The wiring box on a hydraulic valve must keep splashed water from its terminals. This part seals the lid to the box's flat rim. Coordinates are in mm from the middle of the valve.

- The rim is 64.8 long, on a box 46.5 wide.
- The opening to be sealed is a cross: 59 by 17.6 about the middle, joined with 26.5 by 41.5 centred on x = 1.25. Its inward corners have a radius of 7.
- Four bolt wells, 9.5 in diameter, pass through at (21.5, ±15.5) and (-19, ±16.25). They are open to the weather.
- The lid rests on four solid corner feet 1.6 high, beyond |x| = 24 and |y| = 15, which also hold its screws.
- A 3 mm peg on the lid passes down at (11.9, -17).
- Oil mist, up to 70 °C.
- 20,000 a year, reusable after the lid has been opened.

The lid's feet set the gap at 1.6 mm, so nitrile sheet 2 mm thick is squeezed by 20% however hard the screws are tightened. Nitrile stands the oil, and a flat outline can be die cut.

The outside is a cross too: 47.4 by 46.5 mm joined with 64.4 by 29.4 mm. It leaves the corner feet free by 0.3 mm, and the screws need no holes in the rubber.

The critical places are the webs between the opening and the bolt wells, where the rim alone offers only about 2 mm. The gasket's opening is therefore 0.8 mm smaller than the box's all round, which makes the webs at least 2.7 mm wide. That keeps them from tearing in cutting and handling, and the peg still passes with 0.3 mm.

The well holes run out through the gasket's outer edge at the corners. This does no harm, since the wells lie outside the sealed room. At x = -19, though, the holes alone would pass the edge by only 0.05 mm, which is finer than a die cuts rubber, so thin points or a loose thread would be left there. The rubber on the outer side of these two holes is therefore cut away from |y| = 14.7 to 19.2, which leaves an end about 1 mm wide.

The model, in build123d:

```python
"""Lid gasket."""

from build123d import *

BOLTS = [(21.5, -15.5), (-19, -16.25), (-19, 16.25), (21.5, 15.5)]
BOLT_MID = (BOLTS[0][0] + BOLTS[1][0]) / 2
BOX_W = 46.5
WELL_D = 9.5
LID_L = 64.4
FOOT_X = 24
FOOT_Y = 15
LID_GASKET_T = 2
NOTCH_Y = 19.2
CUT = Mode.SUBTRACT


def room_outline(inset=0):
    """The cross-shaped room between the bolt wells, at the box's rim"""
    with BuildSketch() as room:
        Rectangle(59 - 2 * inset, 17.6 - 2 * inset)
        with Locations((BOLT_MID, 0)):
            Rectangle(26.5 - 2 * inset, 41.5 - 2 * inset)
        corners = room.vertices().sort_by_distance((BOLT_MID, 0, 0))
        fillet(corners[4:], 3 - inset)
        fillet(room.vertices().sort_by_distance((BOLT_MID, 0, 0))[:4], 7 + inset)
    return room.sketch


with BuildPart() as gasket:
    with BuildSketch():
        RectangleRounded(2 * FOOT_X - 0.6, BOX_W, 0.5)
        with Locations((BOLTS[1][0], 0)):  # leaves no thin rubber outside the wells at -x
            Rectangle(WELL_D, 2 * NOTCH_Y, align=(Align.MAX, Align.CENTER), mode=CUT)
        RectangleRounded(LID_L, 2 * FOOT_Y - 0.6, 0.5)
        add(room_outline(0.8), mode=CUT)
        with Locations(*BOLTS):
            Circle(WELL_D / 2, mode=CUT)
    extrude(amount=LID_GASKET_T)

result = gasket.part
```
